This pipe joins the front end of an evaporator coil to the refrigerant pipework below. Two per machine, 6,000 a year.

Datum: the evaporator's axis and its rear flange's front face; left is seen from the front. The coil's end is a bore of 8.2 mm at the top of the coil, 41.5 mm above the axis and 281 mm in front. Its mouth is 3 mm left of centre and faces left. The lower socket takes an 8 mm tube 8 mm deep; its floor is 50 mm left, 31 mm behind and 258 mm below. On one of the two evaporators this socket is a plain tube end with 8.2 mm bore and no floor; the pipe ends at the same place in it.

Inside the coil there is free space between radii 15 and 36 mm, closed 293 mm in front. The flange has an 11 mm slot starting 22 mm left and 15 mm below. Behind it a motor reaches 31 mm to each side, from 44 to 106 mm below the axis. Leave room for 6 mm of insulation beside it. Pressure reaches 20 bar.

Both joints are made for 8 mm tube, so I use 8 x 1 mm copper, which bends cold and brazes well. At 20 bar the wall carries 2 x 8 / (2 x 1) = 8 MPa.

The pipe rises from the lower socket 50 mm left of centre, which leaves 15 mm between it and the motor for the insulation. Beside the motor's top it starts to slant inwards to the flange's slot; it passes the motor's upper edge with at least 7.4 mm between them, so the 6 mm of insulation still fits. It then runs forward 22 mm left and 15 mm below the axis, about 6 mm clear of the coil and almost 8 mm clear of the tube on the axis. At the front it turns up and then level, and enters the coil by 6 mm.

All four bends have a 16 mm centre-line radius, two diameters, so one bending tool makes them. The last bend leaves 9 mm straight, enough for the lap. The cut length is about 627 mm.

The part in FreeCAD (millimetres):

```python
"""Long tail. The origin is on the evaporator's axis, 120 mm in front of the flange's front face; x points right, y to the rear and z up."""

from math import cos, pi, tan
import FreeCAD as App
import Part
from FreeCAD import Vector

AXIS_Z = 520
CYLINDER_D = 96
CYLINDER_WALL = 1.5
COIL_D = 10
COIL_Y = -161
COIL_PITCH = 14
COIL_TURNS = 18
TAIL_D, TAIL_WALL, TAIL_LEG, TAIL_IN = 8, 1, (22, -15), 6  # the coil's tails; their legs' x and z, and how far they reach into it
PIPE_Y, TAIL_X, KNEE_Z, TAIL_Z = 151, 50, -49, 262  # the coil's tails are brazed well below the mouldings
COIL_R = CYLINDER_D / 2 - CYLINDER_WALL - COIL_D / 2 + 0.04  # it springs out against the wall


def centre_line(corners, radii):
    """Straights with a bend at each corner."""
    points = [Vector(*c) for c in corners]
    edges, at = [], points[0]
    for before, corner, after, r in zip(points, points[1:], points[2:], radii):
        a, b = (corner - before).normalize(), (after - corner).normalize()
        half = a.getAngle(b) / 2
        back = r * tan(half)
        start, end = corner - a * back, corner + b * back
        middle = corner + (b - a).normalize() * (r / cos(half) - r)
        edges.append(Part.LineSegment(at, start).toShape())
        edges.append(Part.Arc(start, middle, end).toShape())
        at = end
    edges.append(Part.LineSegment(at, points[-1]).toShape())
    return Part.Wire(edges)


def tail_path(s):
    """Corners and bend radii from the foot of the long tail (left) to the coil's front end, or of the short one to its rear end."""
    (x, z), top, slope = TAIL_LEG, COIL_Y + (s > 0) * COIL_TURNS * COIL_PITCH, COIL_PITCH / (2 * pi * COIL_R)
    y, high = top + s * x * slope, COIL_R - 0.05
    return [(s * TAIL_X, PIPE_Y, TAIL_Z - AXIS_Z), (s * TAIL_X, PIPE_Y, KNEE_Z), (s * x, PIPE_Y, z), (s * x, y, z), (s * x, y, high),
            (-s * TAIL_IN / 2, top - s * TAIL_IN / 2 * slope, high)], [2 * TAIL_D] * 4


s = -1
d = TAIL_D
wall = TAIL_WALL
corners, radii = tail_path(s)

path = centre_line(corners, radii)
outer, inner = [
    path.makePipeShell([Part.Wire(Part.makeCircle(r, Vector(*corners[0]), Vector(0, 0, 1)))], True, False)
    for r in (d / 2, d / 2 - wall)
]
result = outer.cut(inner)
Part.show(result)
```
